In a 240 V panelboard, rows of copper connectors stand 25 mm apart, with opposite polarity from row to row. At the closest, their faces are 6 mm apart. I need an insulating wall between the rows, 35,000 a year.

Measure from the floor of the slot that holds it, on the slot's middle. The slot is 34.4 mm long, 1.7 wide and 3 deep, in a moulded rib. The connectors' tops are 41 mm up; terminal screws on them, centred 12 mm to each side, have heads 9.5 mm across that end at 48 mm. Breaker cases close in from both sides, and leave a gap at least 1.8 mm wide for the wall's edges, out to 17.5 mm from the middle; beyond that their own walls part the copper. The guard above is at 69 mm.

It must withstand a 4 kV impulse and an electrician's screwdriver. Room temperature reaches 40 °C.

The wall is a plain sheet, so I cut it on a steel-rule die from vulcanised fibre. That insulates, and it takes a knock from a screwdriver without cracking as a thin moulding might.

The thickness is 1.5 mm: it slips into the 1.7 mm slot with room for glue, and passes the 1.8 mm gap between the breaker cases. In the 6 mm between connectors it leaves about 2.2 mm of air on each side.

The width follows from the cases' gap, which ends 17.5 mm from the middle: a sheet 34 mm wide leaves 0.5 mm at each edge. It still covers the screw heads, which reach 12 + 4.75 = 16.75 mm.

At 56 mm high it stands 8 mm above the screw heads, so a path from one row to the next has to climb over it, and 13 mm remain to the guard. The two upper corners are rounded to 3 mm, to lead the breakers in. The lower ones stay square and fill the slot.

The model, in OpenSCAD:

```openscad
// Phase barrier.

$fn = 96;

BARRIER_T = 1.5;
BARRIER_W = 34;
BARRIER_HIGH = 56;
CORNER_R = 3;

module outline() {
    half = BARRIER_W / 2;
    hull() {
        translate([-half, 0])
            square([BARRIER_W, BARRIER_HIGH - CORNER_R]);
        for (x = [-half + CORNER_R, half - CORNER_R])
            translate([x, BARRIER_HIGH - CORNER_R])
                circle(r = CORNER_R);
    }
}

translate([0, 0, -BARRIER_T / 2])
    linear_extrude(height = BARRIER_T)
        outline();
```
